Background: a 15 g camera on a small quadcopter is tilted by hand from level to 71° and held by friction. This piece joins the camera's mounting plate to the pivot.

Datum: the pivot axis, with the camera level; sizes in mm.

- An M3 screw is the pivot. Nylon washers of 7 outside diameter press on both sides of the piece, and their inner faces are 5 apart.
- The mounting plate is 2 thick. Its back face is upright, 5 ahead of the axis.
- Two M2.5 by 6 screws come through the plate on the centreline, 6 above and 4 below the axis.
- A flat base lies 13 below the axis. The mounting plate's lower edge stands on it when level, but this piece must not touch it at any tilt.
- The clamp is at least 22 N. Outdoor use.
- 500 a year, with as little machining as possible.

To save machining, the piece is a length of drawn flat bar, 9 by 5 mm, whose faces stay as they come. The 5 mm width fills the gap between the washers. The pivot hole lies 5 mm from the front face and 4 mm from the back, so the washers rest fully on metal.

A length of 17 mm covers both plate screws. The farthest corner swings 10.7 mm from the axis, well short of the base. The lower end is sawn at 10°.

The screws reach 4 mm in, and the M2.5 threads are 4.8 mm deep. The tightest spot is between the lower thread and the 3.15 mm pivot hole, where 1.2 mm remains. Threads this close to a hole, with 1.25 mm of wall on each side, ask for metal; aluminium 6061-T6 is light, and anodising protects it.

The model, in build123d:

```python
"""Tilt block. x is the pivot, y runs up the camera plate, which lies on the face toward +z."""

from math import radians, tan
from build123d import *

M2, M25, M3 = 2, 2.5, 3
TAP_DRILL = {M2: 1.6, M25: 2.05, M3: 2.5}
DRILL_POINT = 140
LEAD_IN = 0.3
PIVOT_H = 13
PIVOT_HOLE_D = 3.15
LUG_R = 4
BLOCK_W, BLOCK_H, BLOCK_L, BLOCK_MITRE = 5, 9, 17, 10  # a length of flat bar, its lower end mitred
BLOCK_FACE = BLOCK_H - LUG_R  # from the pivot to the camera plate
BLOCK_THREAD, BLOCK_DRILL = 4.8, 5.8
CAMERA_PLATE_L = 28
CAMERA_PLATE_RISE = CAMERA_PLATE_L / 2 - PIVOT_H  # level, the camera plate's lower edge stands on the flat base; the block stays clear of it
PLATE_SCREW_PITCH = 10
SIDES = (-1, 1)
PLATE_SCREWS = [(0, side * PLATE_SCREW_PITCH / 2) for side in SIDES]


def tapped_hole(size, thread, drill):
    """The room of a blind tapped hole, from z = 0 downward."""
    pilot = TAP_DRILL[size] / 2
    point = pilot / tan(radians(DRILL_POINT / 2))
    with BuildPart(mode=Mode.PRIVATE) as hole:
        with BuildSketch(Plane.XZ):
            Polygon((0, 0), (0, -drill - point), (pilot, -drill), (pilot, -thread), (size / 2, -thread),
                    (size / 2, -LEAD_IN), (size / 2 + LEAD_IN, 0), align=None)
        revolve(axis=Axis.Z)
    return hole.part


low, high = CAMERA_PLATE_RISE - BLOCK_L / 2, CAMERA_PLATE_RISE + BLOCK_L / 2
heel = low + BLOCK_H * tan(radians(BLOCK_MITRE))
with BuildPart() as block:
    with BuildSketch(Plane.YZ):
        Polygon((heel, -LUG_R), (high, -LUG_R), (high, BLOCK_FACE), (low, BLOCK_FACE), align=None)
    extrude(amount=BLOCK_W / 2, both=True)
    with Locations(Plane.YZ.offset(BLOCK_W / 2)):
        CounterSinkHole(PIVOT_HOLE_D / 2, PIVOT_HOLE_D / 2 + LEAD_IN, counter_sink_angle=90)
    with Locations(*[(x, CAMERA_PLATE_RISE + y, BLOCK_FACE) for x, y in PLATE_SCREWS]):
        add(tapped_hole(M25, BLOCK_THREAD, BLOCK_DRILL), mode=Mode.SUBTRACT)

result = block.part
```
